The heel of our prosthetic foot needs a leaf that carries it from the ankle. It shares two bolts with the forefoot leaf and lies behind and under it.

Datum is the M10 bolt, which runs fore-and-aft; an M8 bolt sits 25 mm below. The forefoot leaf is 42 mm wide. Its rear face runs straight down from 10.2 mm above the datum, just under the ankle's flange, to 46.8 mm below it, then turns 68 degrees forward with an outer radius of 61 mm and runs on straight. Past the bend a 1 mm rubber strip must fit between the two leaves.

The heel's lower leaf hangs from two M4 countersunk screws, 20 mm apart and 30 mm beyond the bend, with heads flush on top. A rubber wedge under the bend pushes up with most of the heel load: 1100 N in walking, 2240 N at proof. Expect a million steps a year in damp and sweat, and 200 feet a year.

This leaf must nest against another one and bend with it. Heel load presses it into the forefoot leaf, which backs it up, so thin strip will do: 2.5 mm of hard stainless 301, 42 mm wide like its neighbour. I estimate under 300 MPa at 1100 N against a yield of 965, to be confirmed by test.

It is laser-cut flat, rolled, then drilled and countersunk. The bend's inner radius is 61 mm, equal to the neighbour's outer one, so the two curves nest. The upper straight is 1.08 mm longer than the neighbour's. That drops the front run by 1.08 × sin 68° = 1 mm, just the strip's thickness.

Bolt holes are 11 and 9 mm. The front run is 42 mm long, which leaves 12 mm from the centres of the M4 holes to the end. Their sinks are 9 mm across at 90 degrees. End corners are rounded by 5 mm.

CAD program (build123d, mm):

```python
"""Coupling spring. It lies along x from its upper end, with its rear face on z = 0 and the forefoot leaf on the +z side; the M10 bolt runs along z at x = 10.2."""

import math
from collections import namedtuple
from build123d import *

To = namedtuple("To", "x y r")
Blend = namedtuple("Blend", "x y r")
Bolt = namedtuple("Bolt", "d pitch length z hole washer tapped drilled")
BOLTS = [Bolt(10, 1.5, 30, -1, 11, 2, 21.5, 24), Bolt(8, 1.25, 25, -26, 9, 1.6, 16.5, 18.5)]  # at 35 and 20 N m with thread lock; z, like LEAF_TOP, is a height from a point 1 mm above the M10 bolt
LEAF_W, LEAF_TOP, LEAF_CORNER = 42, 9.2, 5
FORE_T = 7
COUPLING_T = 2.5
STRIP_T = 1
ANKLE_BEND, BEND_R, TOE_BEND, TOE_R = 68, 54, 16, 66
FORE_RUNS = [57, (ANKLE_BEND, BEND_R), 97, (TOE_BEND, TOE_R), 12]
COUPLING_RUNS = [FORE_RUNS[0] + STRIP_T / math.sin(math.radians(ANKLE_BEND)), (ANKLE_BEND, BEND_R + FORE_T), 42]
HEEL_SCREW_X = 12
HEEL_SCREW_Y = 10
HEEL_HOLE_D = 4.5
HEEL_SINK_D = 9


def resolved(points):
    """An outline as (x, y, r): each point is reached by a line (r = 0) or by an arc."""
    out = []
    for k, p in enumerate(points):
        if isinstance(p, Blend):
            at = Vector(p.x, p.y)
            before, after = (at - Vector(*points[k - 1][:2])).normalized(), (Vector(*points[(k + 1) % len(points)][:2]) - at).normalized()
            turn = math.atan2(before.cross(after).Z, before.dot(after))
            a, b = at - before * (p.r * math.tan(abs(turn) / 2)), at + after * (p.r * math.tan(abs(turn) / 2))
            out += [(a.X, a.Y, 0), (b.X, b.Y, math.copysign(p.r, turn))]
        else:
            out.append((p[0], p[1], p[2] if len(p) > 2 else 0))
    return out


def backward(points):
    path = resolved(points)
    return [To(x, y, -r) for (x, y, _), r in zip(path[::-1], [0] + [p[2] for p in path[:0:-1]])]


def outline(points, plane=Plane.XZ):
    """The sketch that an outline encloses."""
    path, edges = resolved(points), []
    for (x0, y0, _), (x1, y1, r) in zip(path[-1:] + path, path):
        a, b = Vector(x0, y0), Vector(x1, y1)
        if (b - a).length > 1e-6:
            bulge = math.copysign(abs(r) - math.sqrt(max(r * r - (b - a).length ** 2 / 4, 0)), r)
            edges.append(Edge.make_three_point_arc(a, (a + b) / 2 + Vector(y1 - y0, x0 - x1).normalized() * bulge, b) if r else Edge.make_line(a, b))
    return plane * Face(Wire(edges))


def leaf_frames(t, runs):
    """The place of each straight of a leaf: on the underside at its start, x along it."""
    frames = [Location()]
    for length, (angle, r) in zip(runs[0::2], runs[1::2]):
        centre = r + t if angle > 0 else -r
        frames.append(frames[-1] * Pos(length, 0, centre) * Rot(0, -angle, 0) * Pos(0, 0, -centre))
    return frames


def spot(frame, x, z=0):
    """A point of a frame, seen from the side."""
    p = (frame * Pos(x, 0, z)).position
    return p.X, p.Z


def leaf_side(t, runs):
    faces = []
    for z in (0, t):
        radii = [0] + [r + t - z if angle > 0 else -r - z for angle, r in runs[1::2]]
        faces.append([p for frame, length, r in zip(leaf_frames(t, runs), runs[0::2], radii) for p in (To(*spot(frame, 0, z), r), spot(frame, length, z))])
    return outline(faces[0] + backward(faces[1]))


COUPLING_FRAMES = leaf_frames(COUPLING_T, COUPLING_RUNS)
HEEL_SCREWS = [(COUPLING_RUNS[-1] - HEEL_SCREW_X, y) for y in (-HEEL_SCREW_Y, HEEL_SCREW_Y)]


def leaf_end(length, r, width=LEAF_W):
    """The two corners that rounding takes off a leaf's end; its straight runs from 0 to length."""
    with BuildSketch() as corners:
        with Locations((length, 0)):
            Rectangle(2 * r, width + 2)
        with Locations((length - 2 * r, 0)):
            RectangleRounded(4 * r, width, r, mode=Mode.SUBTRACT)
    return corners.sketch


def bolt_holes():
    with BuildSketch() as holes:
        for bolt in BOLTS:
            with Locations((LEAF_TOP - bolt.z, 0)):
                Circle(bolt.hole / 2)
    return holes.sketch


with BuildPart() as spring:
    extrude(leaf_side(COUPLING_T, COUPLING_RUNS), LEAF_W / 2, both=True)
    extrude(bolt_holes(), COUPLING_T, mode=Mode.SUBTRACT)
    for end in (Rot(0, 0, 180) * leaf_end(0, LEAF_CORNER), COUPLING_FRAMES[-1] * leaf_end(COUPLING_RUNS[-1], LEAF_CORNER)):
        extrude(end, COUPLING_T, mode=Mode.SUBTRACT)
    with Locations(*[COUPLING_FRAMES[-1] * Pos(x, y, COUPLING_T) for x, y in HEEL_SCREWS]):
        CounterSinkHole(HEEL_HOLE_D / 2, HEEL_SINK_D / 2, COUPLING_T + 1, 90)

result = spring.part
```
